- Holds the head of a floor-marking laser lamp on a beam, wall or ceiling, and lets it tilt.
- Datum: centre of the mounting face. Two M8 bolts sit 32 mm either side of it, on a line parallel to the tilt axis. The lamp must turn at least 10° each way on them.
- The head is 100 mm across, with flat side rails 103 mm apart. Each rail has two M4 threads 20.5 mm apart; the rear one is the pivot.
- From the pivot, the head's far front corner swings at 82 mm. The cord gland ends 47 mm behind it, and a 6.5 mm cord must turn there.
- Tilt: 180°, from straight away from the mounting face to straight towards it, with a stop at each end.
- Knobs 16 mm across clamp from outside. Their studs reach 9 mm and need 6 mm of thread in the rail.
- Loads: 0.65 kg head, 10 N push. It also sheds heat from the rails.
- Limits: 210 mm high with the head at any tilt. Outdoors; 2,000 a year.

A U folded from one sheet gives both cheeks and the base without a joint. I use 2 mm DC01 steel, laser cut flat, folded and powder coated. Under the 10 N push sideways the cheeks give about 0.2 mm at the pivot; 1 mm sheet would be eight times softer. The studs keep 7 mm in the rail.

The inside width is 103 mm at the base, so the cheeks clamp directly on the rails and take their heat. Upright cheeks would leave no room for the powder coat, about 0.1 mm on each cheek, or for folding error. So each cheek is folded 0.3° open, which is 0.5 mm at the pivot; the knobs then draw it onto the rail. The pivot is 103.5 mm up. That leaves 55 mm between the gland and the base sheet for the cord, and the front corner stays below 186 mm.

Each cheek has a 4.5 mm pivot hole and a 4.5 mm half-circle slot of 20.5 mm radius, whose ends stop the tilt. The base has two 9 mm arc slots, giving 15° each way. The cheeks taper upwards to rounded corners. They are taller than the base is wide, so each bend takes two hits to clear the punch. The base also has two large openings, and each cheek four 4 mm holes.

The part in CadQuery (millimetres):

```python
"""Bracket."""

from math import cos, radians, sin, tan
import cadquery as cq

SHEET, BEND_R = 2, 3  # the corner is rounder, as each tall cheek is folded in two steps
SPLAY = 0.3  # degrees that each cheek stands open until its knobs draw it onto the rail, 0.5 at the pivot
BASE_L, CHEEK_H, CHEEK_R = 84, 136, 10
FRONT_LEAN, REAR_LEAN = 15, 5
PIVOT_X, PIVOT_Z = 20.5, 103.5
ARC_R, ARC_W = 20.5, 4.5  # slot for an M4 stud
CHEEK_HOLE, CHEEK_HOLES_X, CHEEK_HOLES_Z = 4, 22, (15.5, 51)
OPENING, OPENING_X = (32, 22), 22  # in the base
BOLT_SLOT, BOLT_PITCH, SWIVEL = 9, 64, 15  # arc slots for two M8 fixing bolts, to turn the line along the lane
RAIL_SPAN = 103
BRACKET_W = RAIL_SPAN + 2 * SHEET
FOOT = SHEET + BEND_R


def arc_slot(wp, radius, start, size, width):
    """Draw a round-ended slot along an arc about the workplane's origin."""
    def polar(r, angle):
        return r * cos(radians(angle)), r * sin(radians(angle))

    def tip(angle, direction):
        x, y = polar(radius, angle)
        dx, dy = polar(width / 2, direction)
        return x + dx, y + dy

    inner, outer = radius - width / 2, radius + width / 2
    middle, end = start + size / 2, start + size
    return (
        wp.moveTo(*polar(outer, start))
        .threePointArc(polar(outer, middle), polar(outer, end))
        .threePointArc(tip(end, end + 90), polar(inner, end))
        .threePointArc(polar(inner, middle), polar(inner, start))
        .threePointArc(tip(start, start - 90), polar(outer, start))
        .close()
    )


def cheek():
    """Side outline of the bracket, across its whole width."""
    front, rear = ((CHEEK_H - FOOT) * tan(radians(a)) for a in (FRONT_LEAN, REAR_LEAN))
    return (
        cq.Workplane("XZ")
        .polyline([
            (-BASE_L / 2, 0),
            (BASE_L / 2, 0),
            (BASE_L / 2, FOOT),
            (BASE_L / 2 - rear, CHEEK_H),
            (front - BASE_L / 2, CHEEK_H),
            (-BASE_L / 2, FOOT),
        ])
        .close()
        .extrude(BRACKET_W, both=True)
        .edges("|Y and >Z")
        .fillet(CHEEK_R)
    )


def cheek_holes():
    pivot = cq.Workplane("XZ", origin=(PIVOT_X, 0, PIVOT_Z)).circle(ARC_W / 2)
    slots = arc_slot(pivot, ARC_R, 90, 180, ARC_W).extrude(BRACKET_W, both=True)
    holes = (
        cq.Workplane("XZ")
        .pushPoints([(x, z) for x in (-CHEEK_HOLES_X, CHEEK_HOLES_X) for z in CHEEK_HOLES_Z])
        .circle(CHEEK_HOLE / 2)
        .extrude(BRACKET_W, both=True)
    )
    return slots.add(holes).combine()


def base_holes():
    wp = cq.Workplane("XY").rarray(2 * OPENING_X, 1, 2, 1).slot2D(*OPENING, angle=90)
    for middle in (90, 270):
        wp = arc_slot(wp, BOLT_PITCH / 2, middle - SWIVEL, 2 * SWIVEL, BOLT_SLOT)
    return wp.extrude(SHEET)


def flared(length, width, bottom, corner):
    """Block with rounded lower edges, whose sides lean out by the splay."""
    top = bottom + CHEEK_H
    low, high = (width / 2 + z * tan(radians(SPLAY)) for z in (bottom, top))
    return (
        cq.Workplane("YZ", origin=(-length / 2, 0, 0))
        .polyline([(-low, bottom), (low, bottom), (high, top), (-high, top)])
        .close()
        .extrude(length)
        .edges("|X and <Z")
        .fillet(corner)
    )


inside = flared(2 * BASE_L, RAIL_SPAN, SHEET, BEND_R)

result = (
    flared(BASE_L, BRACKET_W, 0, FOOT)
    .cut(inside)
    .intersect(cheek())
    .cut(base_holes())
    .cut(cheek_holes())
)
```
